A fingertip push on this part selects a function on a video monitor. There are 13 on each set, 52,000 a year.

All depths are from the outer face of the front wall, which is 3 mm thick and has an 8 mm square hole for each one. Behind it is a tactile switch with a square plunger, 2.4 mm across. The plunger's tip is 5.7 mm deep and the switch's case begins at 9.4 mm. It travels 0.25 mm at 2.6 N, and its dome gives the return. The holes are 12 mm apart across and 11 mm apart in height.

The part is pushed onto the plunger before the board goes in from behind. It must sit square in its hole, must not rattle, and must not come out at the front if someone pulls it.

Injection moulded ABS: small, even in colour and quick to make in these numbers.

The cap is 7 mm square, which leaves 0.5 mm all round in the hole, and stands 1.5 mm proud of the wall, so it is still proud after 0.25 mm of travel. A flange 10 mm square sits 0.5 mm behind the wall and stops the key from being pulled out. Neighbouring flanges stay at least 1 mm apart.

The plunger's tip lies behind the flange, so a round boss, 5.4 mm across, reaches 4 mm back to it. The boss ends 0.9 mm short of the switch's case, more than the travel. Its square socket keeps the key square to the hole. Ribs 0.08 mm tighter than the plunger crush slightly and prevent rattle, and a tapered mouth guides assembly.

The middle is cored out, leaving a 2 mm face, and the sides have 1 degree of draft.

The part in CadQuery (millimetres):

```python
"""Key. The square plunger sets it square to its hole.

z = 0 is the back of the flange, 4.5 mm deep from the wall's outer face, and z points to the front.
The values named _y are depths on a scale that has the wall's outer face at 20.
"""

from math import radians, tan
import cadquery as cq

wall = 3
draft = 1
strip_y = 20
inside_y = strip_y + wall
key = 7
key_y = 18.5
play, cap_flange, cap_t = 0.5, 1.5, 1  # a cap is this free of the bezel all round and behind, and captive by its flange
cap_y = inside_y + play + cap_t
grip, rib, rib_room = 0.08, 0.8, 0.3  # crush ribs keep a cap from rattling on its stem
plunger = 2.4
plunger_y = 25.7
key_boss = (5.4, 4)


def rounded(size, r):
    return cq.Sketch().rect(size, size).vertices().fillet(r)


def level(z):
    return cq.Workplane("XY", origin=(0, 0, z))


def drafted(d, long, grow=0.5):
    """A post or pin, d across at z = 0, that grows by its draft on the way up."""
    return (
        cq.Workplane("XZ")
        .polyline([(0, 0), (d / 2, 0), (d / 2 + long * tan(radians(grow)), long), (0, long)])
        .close()
        .revolve(360, (0, 0, 0), (0, 1, 0))
    )


face_y = key_y
tip_y = plunger_y
slope = draft
boss = key_boss

long, seat, mouth_z = cap_y - face_y, cap_y - tip_y, -boss[1]
ribbed = (
    cq.Sketch()
    .rect(plunger + rib_room, plunger + rib_room)
    .rect(rib, 20, mode="s")
    .rect(20, rib, mode="s")
    .rect(plunger - grip, plunger - grip)
    .clean()
)
lead = rib_room + 0.1
lead_in = rounded(plunger + 2 * lead, lead)

cap = (
    level(cap_t)
    .placeSketch(rounded(key, 0.6))
    .extrude(long - cap_t, taper=slope)
    .faces(">Z")
    .edges()
    .fillet(0.4)
)

# flange, boss, lead-in, seat and core
flange = level(0).placeSketch(rounded(key + 2 * cap_flange, 0.6)).extrude(cap_t)
result = (
    cap.union(flange)
    .union(drafted(*boss, draft).translate((0, 0, mouth_z)))
    .cut(level(mouth_z).placeSketch(lead_in).extrude(cap_t, taper=10))
    .cut(level(mouth_z + cap_t).placeSketch(ribbed).extrude(seat - mouth_z - cap_t))
    .cut(level(seat).rect(plunger - 0.7, plunger - 0.7).extrude(long - seat - 2, taper=slope))
)
```
